Two arm pods of a survey drone carry satellite antennas. This part stands between pod and antenna, and also receives the antenna's cap.

Heights are from the pod's top, positions from the middle of its spigot.

- The pod's top is about 30 mm square. Its spigot is 25.5 mm square at the foot and 3 mm high, with flanks sloping 12°.
- The antenna's underside is to be 13 mm up. Its base is 42 mm across and 1.6 mm thick, with its axis 2.75 mm further out along the arm than the spigot.
- The cap is 50 mm outside and 46 mm inside at its rim, coaxial with the antenna. From the rim up, its wall leans inward by about 6°.
- A thin coaxial lead comes up through the spigot.
- Epoxy bonds the pillar to the pod, and the antenna and cap to the pillar.
- Nothing here may disturb reception.
- Outdoors in rain, with motor vibration.
- 40,000 a year.

Reception rules out metal and carbon filling, so this is unfilled PC-ABS, injection moulded.

The lower part is a square tube that continues the pod's outline. Its bore runs right through, from 26.1 mm at the top to about 25.65 mm at the foot. One core forms it, it sits on the spigot with 0.07 mm of play a side, and the lead passes up the middle. The square also stops the pillar from turning on the pod. Epoxy under the foot and in the wedge beside the spigot's sloping flanks holds it down and keeps the rain out.

The square goes on four ways round, though, and half a turn wrong puts the antenna 5.5 mm too far in. So an arrow 8 mm long and 0.3 mm deep, sunk in the flange's top on its wide side, points outward along the arm. The pillar is bonded to the pod first, while the arrow is in sight; the antenna's base then covers it.

At 11 mm the tube widens into a round flange of 49.4 mm, 2 mm thick, set 2.75 mm outward to lie under the antenna. The antenna's base covers the bore and is bonded to the flange around it, 13 mm up.

A ring 2.5 mm high stands on the flange. Inside, it clears the antenna's 42 mm base by 0.3 mm a side. Outside, it measures 45.9 mm at its foot and 45.4 mm at its top, to follow the cap's lean, and centres the cap while the adhesive sets.

CAD program (CadQuery, mm):

```python
"""RTK pillar. Z = 17 is the pod's top and X = 15.25 the middle of its spigot; +X points outward along the arm."""

import cadquery as cq

WALL = 2
DRAFT = 1
POD_TOP = 17
SPIGOT_X = 15.25
SPIGOT = 25.5
AERIAL = (0.3, 30.2, 30.4, 5)  # from x, to x, width, corner: the outline at the pod's top
RTK_X = 18
RTK_Z = 30
RTK_D = 50
# between the bore and the ring
ARROW_SHAFT = (29.8, 35, 1.6)  # from x, to x (inside the head), width
ARROW_HEAD = [(34.3, -2.5), (37.8, 0), (34.3, 2.5)]


def oblong(w, h, radius):
    return cq.Sketch().rect(w, h).vertices().fillet(radius)


x0, x1, width, corner = AERIAL
pillar = (
    cq.Workplane("XY", origin=((x0 + x1) / 2, 0, RTK_Z - 1))
    .placeSketch(oblong(x1 - x0 + 0.4, width + 0.4, corner))
    .extrude(POD_TOP - (RTK_Z - 1), taper=DRAFT)
)

plate = (
    cq.Workplane("XZ", origin=(RTK_X, 0, 0))
    .polyline([
        (0, RTK_Z - WALL),
        (RTK_D / 2 - 1.5, RTK_Z - WALL),
        (RTK_D / 2 - 0.3, RTK_Z - 0.8),
        (RTK_D / 2 - 0.3, RTK_Z),
        (RTK_D / 2 - 2.05, RTK_Z),
        (RTK_D / 2 - 2.3, RTK_Z + 2.5),
        (RTK_D / 2 - 3.6, RTK_Z + 2.5),
        (RTK_D / 2 - 3.7, RTK_Z),
        (0, RTK_Z),
    ])
    .close()
    .revolve(360, (0, 0, 0), (0, 1, 0))
)

bore = (
    cq.Workplane("XY", origin=(SPIGOT_X, 0, RTK_Z))
    .placeSketch(oblong(SPIGOT + 0.6, SPIGOT + 0.6, 3.5))
    .extrude(POD_TOP - RTK_Z, taper=DRAFT)
)

# points outward along the arm
s0, s1, shaft_width = ARROW_SHAFT
shaft = (
    cq.Workplane("XY", origin=((s0 + s1) / 2, 0, RTK_Z))
    .rect(s1 - s0, shaft_width)
    .extrude(-0.3, taper=DRAFT)
)
head = (
    cq.Workplane("XY", origin=(0, 0, RTK_Z))
    .polyline(ARROW_HEAD)
    .close()
    .extrude(-0.3, taper=DRAFT)
)

result = pillar.union(plate).cut(bore).cut(shaft).cut(head)
```
